A bolted hatch at the rear of a generator canopy gives access to the end of the alternator. Its inside needs a sound-absorbing pad.

Positions are from the alternator's axis, seen on the hatch: y sideways, z up.

- Sticks to the hatch's flat inner face, and enters the panel's opening with it
- Opening: y = ±205, z = −196 to +104, corners R20; the upper corner on the −y side is cut off at 45 degrees, 72 along each edge
- A round alternator cap, 161 across and centred on the axis, ends 22.5 from the hatch's face
- The alternator rocks on rubber mounts: keep 20 clear of the cap all round
- Absorber thickness in this canopy: 25
- 1,200 needed yearly

At 25 thick, a full pad would press 2.5 into the cap, so the foam has to be cut away there. A radius of 102 about the axis leaves 21.5 round the 161 cap.

A plain round hole of that size would reach z = 102, while the pad's own top edge lies at 99. It would break through, so I run the cut-out straight up and out of the top. What remains is a U with limbs 98 wide and a web 89 high; the limb at the cut corner narrows to 23 at its top.

The outline follows the opening 5 inside its edge, including the cut corner, so the pad goes in without rubbing. It is cut flat from 25 foam sheet, with no other work.

The model, in FreeCAD:

```python
"""Rear lining, drawn where it sits in the set: the hatch's inner face is at x = LENGTH, the alternator's axis at y = 0, z = CRANK_Z."""

import math

import FreeCAD as App
import Part
from FreeCAD import Vector

LENGTH = 1960
FOAM = 25
CRANK_Z = 480
CAP_ROOM = 102  # the hatch's foam keeps that far from the alternator's axis
HATCH_HALF = 205
HATCH_Z = (284, 584)
HATCH_CORNER = 60
HATCH_R = 20


def wrap(centres, radius):
    """The face inside a band drawn tight round equal wheels, centres (y, z) listed anticlockwise."""
    def rim(centre, angle):
        return Vector(LENGTH - FOAM, centre[0] + radius * math.cos(angle), centre[1] + radius * math.sin(angle))

    pairs = list(zip(centres, centres[1:] + centres[:1]))
    leave = [math.atan2(b[1] - a[1], b[0] - a[0]) - math.pi / 2 for a, b in pairs]
    edges = []
    for (a, b), come, go in zip(pairs, leave[-1:] + leave, leave):
        middle = come + (go - come) % math.tau / 2
        edges.append(Part.Arc(rim(a, come), rim(a, middle), rim(a, go)).toShape())
        edges.append(Part.makeLine(rim(a, go), rim(b, go)))
    return Part.Face(Part.Wire(edges))


def hatch_outline(grow):
    """The opening's outline, moved out by grow; its upper corner on the -y side is cut off."""
    side, low, top = HATCH_HALF - HATCH_R, HATCH_Z[0] + HATCH_R, HATCH_Z[1] - HATCH_R
    centres = [(-side, low), (side, low), (side, top), (HATCH_CORNER - side, top), (-side, top - HATCH_CORNER)]
    return wrap(centres, HATCH_R + grow)


lining = hatch_outline(-5).extrude(Vector(FOAM, 0, 0))
cap_room = wrap([(0, CRANK_Z), (0, HATCH_Z[1])], CAP_ROOM).extrude(Vector(FOAM, 0, 0))

result = lining.cut(cap_room).removeSplitter()
Part.show(result)
```
